Supply and load cables run up the rear wall of a mains unit. Each needs an anchorage that withstands a 100 N pull along the cable, even with the terminal cover off. Sheaths are 8.5 to 15.5 across.

Datum: the cable's axis line on the plastic bed that lines the wall. Two M3 threads lie behind the bed, 11 to each side. The bed has two teeth across the cable, 0.7 high, 2.5 above and below the screws' line.

The neighbouring cable is 32 away. Along the cable there are 3.8 free on either side of the screws' line; beyond that the cores spread above, and the cover's wall stands below. The cover's inside is 20.1 out from the bed.

Plan on 150 N of clamping force. The part lies near live terminals, so it must be insulating and flame-retardant. Indoors; 20,000 a year. Moulds have no slides.

A bridge with a screw at each end can follow any sheath from 8.5 to 15.5. At 150 N it presses on two faces, so holding 100 N takes a friction of 100 / (2 x 150) = 0.33. A tooth in the arch, 0.7 high, helps: it presses the sheath down between the bed's two teeth.

Glass-filled, flame-retardant nylon insulates and is strong in bending. The moment is 150 x 22 / 4 = 825 N·mm. The crown, 4 thick and 6.7 wide, has about 18 mm³, so it sees about 46 MPa.

On a 15.5 sheath, once the teeth have sunk into it, the top stands 15.5 + 4 = 19.5 from the bed, 0.6 inside the cover's 20.1. The ears are lower than the crown, so the screws' heads lie below it.

At 7 wide the saddle stays within its 7.6 along the cable, and at 29.5 long it clears its neighbour by 2.5. Arch and holes open toward the bed, so a two-part mould suffices.

The part in CadQuery (millimetres):

```python
"""Cable saddle."""

import math

import cadquery as cq

CLEAR = {3: 3.4, 4: 4.5, 5: 5.5, 8: 9}
ROOT_R = 0.5  # inside corners of the mouldings
SADDLE_L, SADDLE_W, SADDLE_H, SADDLE_EAR, SADDLE_HUMP = 29.5, 7, 10, 6.5, 15.2
SADDLE_ARCH_R, SADDLE_ARCH_H, SADDLE_CORNER_R = 8.25, 6, 2
SADDLE_SCREW_PITCH = 22
TOOTH_W = 1.2
TOOTH_H = 0.7


def saddle_arch(height, length):
    """The way of a cable under its saddle."""
    return (
        cq.Workplane("XZ")
        .center(0, height - SADDLE_ARCH_R)
        .circle(SADDLE_ARCH_R)
        .extrude(length / 2, both=True)
    )


outline = cq.Sketch().rect(SADDLE_L, SADDLE_W).vertices().fillet(SADDLE_CORNER_R)
saddle = cq.Workplane("XY").placeSketch(outline).extrude(SADDLE_H, taper=1)

# the screws' heads lie under its crown
hump_x = (SADDLE_HUMP - 1) / 2
lean = SADDLE_H * math.tan(math.radians(3))
beside = (
    cq.Workplane("XZ")
    .polyline(
        [
            (hump_x + lean, SADDLE_EAR),
            (SADDLE_L, SADDLE_EAR),
            (SADDLE_L, SADDLE_EAR + SADDLE_H),
            (hump_x, SADDLE_EAR + SADDLE_H),
        ]
    )
    .close()
    .extrude(SADDLE_W, both=True)
)
saddle = saddle.cut(beside).cut(beside.mirror("YZ"))

saddle = (
    saddle.edges("|Y")
    .filter(lambda e: abs(e.Center().z - SADDLE_EAR) < 0.01)
    .fillet(ROOT_R)
)
saddle = saddle.faces(">Z").edges().fillet(2 * ROOT_R)

saddle = saddle.cut(saddle_arch(SADDLE_ARCH_H - TOOTH_H, SADDLE_W))
for side in (-1, 1):
    saddle = saddle.cut(
        saddle_arch(SADDLE_ARCH_H, SADDLE_W).translate((0, side * (SADDLE_W + TOOTH_W) / 2, 0))
    )

screws = (
    cq.Workplane("XY")
    .rarray(SADDLE_SCREW_PITCH, 1, 2, 1)
    .circle(CLEAR[3] / 2)
    .extrude(SADDLE_H)
)
result = saddle.cut(screws)
```
